This part holds a rubber roller that keeps a hanging frame off a brick wall.

Datum: the point where the centreline of a horizontal 40 mm slot-profile arm crosses that of the frame's rear upright. Distances are toward the wall and up.

- The part lies on the arm's flat side. An M8 screw at the datum goes on through the arm into the frame. The arm's slot runs from there away from the wall and can take another M8 screw.
- The roller's M8 axle is at 130, -100 mm. The roller is 80 mm across. Its 30 mm sleeve bears on the same side of the part as the arm.
- The wall presses a roller with up to 750 N at worst.
- On the lowest arm, another beam lies 150 mm below the datum.
- On the upper arm inside the frame, a 5 mm gusset crosses the part's plane 20 mm toward the wall from the datum. It comes from above and ends 30 mm below the datum.
- Outdoors, with mortar dust and rain in transport.
- 40 a year.

The load runs parallel to the arm's side, so a flat plate can carry it: laser-cut 5052, powder-coated against weather.

Two M8 holes, 60 mm apart along the arm, stop the plate from turning about the screw at the datum. From there it slopes down to the axle as a widening arm. Its lowest edge is at -125, which clears the beam at -150. The inner corner at 15, -32 keeps it 3 mm off the gusset.

The narrowest section is 34 mm wide, below the inner corner. The load passes 54 mm from its middle, which gives 40,500 / 1,500 = 27 MPa. The roller's middle also stands 19 mm off the plate's, which bends it sideways: 14,250 / 360 = 40 MPa. With 3 MPa of direct load that makes 70 MPa, well under 5052's yield. The sideways part is the largest and falls with the square of the thickness, so the plate is 8 mm thick.

CAD program (build123d, mm):

```python
"""Roller plate. X runs toward the wall and Y up; Z = 0 is the face on the arm's side, with the datum's screw at the origin."""

from typing import NamedTuple
from build123d import *

UP = Vector(0, 0, 1)
PITCH = {3: 0.5, 4: 0.7, 5: 0.8, 6: 1.0, 8: 1.25, 12: 1.0, 14: 2.0, 16: 1.5, 22: 1.5}
TAP_DRILL = {3: 2.5, 4: 3.3, 5: 4.2, 6: 5.0, 8: 6.8}
CLEARANCE = {3: 3.4, 4: 4.5, 5: 5.5, 6: 6.6, 8: 9.0}
COUNTERBORE = {4: 8, 5: 10, 8: 15}
LEAD_IN = 0.5


class Bore(NamedTuple):
    at: Vector  # its mouth
    out: Vector  # the way the mouth looks
    d: float
    depth: float
    kind: str  # through, flat (floor), seat (bored, with a lead-in), tap, blind tap


def clear(points, out, size, depth, sink=0):
    """Clearance holes for screws of that size, counterbored sink deep."""
    holes = [Bore(Vector(p), out, CLEARANCE[size], depth, "through") for p in points]
    return holes + [Bore(Vector(p), out, COUNTERBORE[size], sink, "flat") for p in points if sink]


ROLLER_AT = (130, -100)
ROLLER_PLATE_T, ROLLER_PLATE_PITCH = 8, 60
ROLLER_PLATE_OUTLINE = [(-75, 15, 5), (-75, -15, 5), (100, -125, 10), (145, -125, 10), (145, -75, 10), (15, -32, 5), (15, 15, 5)]
ROLLER_PLATE_HOLES = clear([(x, y, ROLLER_PLATE_T) for x, y in ((0, 0), (-ROLLER_PLATE_PITCH, 0), ROLLER_AT)], UP, 8, ROLLER_PLATE_T)
CUT = Mode.SUBTRACT
STANDING = (Align.CENTER, Align.CENTER, Align.MIN)


def outline(corners):
    """A face through corners (x, y) or (x, y, radius)."""
    with BuildSketch() as sketch:
        Polygon(*[corner[:2] for corner in corners], align=None)
        for x, y, *radius in corners:
            if radius:
                fillet(sketch.vertices().sort_by_distance((x, y, 0))[0], radius[0])
    return sketch.sketch


def prism(corners, start, end, plane=Plane.XY, mode=Mode.ADD):
    extrude(plane.offset(start) * outline(corners), end - start, dir=plane.z_dir, mode=mode)


def turn(corners, plane=Plane.XY, mode=Mode.ADD):
    """Revolves (radius, height) corners about the plane's normal."""
    revolve(plane * (Plane.XZ * outline(corners)), Axis(plane.origin, plane.z_dir), mode=mode)


def rod(at, way, d, length, mode=Mode.ADD):
    with Locations(Plane(at, z_dir=way)):
        Cylinder(d / 2, length, align=STANDING, mode=mode)


def drill(holes):
    for at, out, d, depth, kind in holes:
        rod(at, -out, d, depth, CUT)
        if kind == "blind tap":
            rod(at, -out, TAP_DRILL[d], depth + 2 * PITCH[d], CUT)
        if kind == "seat":
            turn([(0, 0), (0, -LEAD_IN), (d / 2, -LEAD_IN), (d / 2 + LEAD_IN, 0)], Plane(at, z_dir=out), CUT)


corners = ROLLER_PLATE_OUTLINE
start = 0
end = ROLLER_PLATE_T
holes = ROLLER_PLATE_HOLES

with BuildPart() as piece:
    prism(corners, start, end)
    drill(holes)

result = piece.part
```
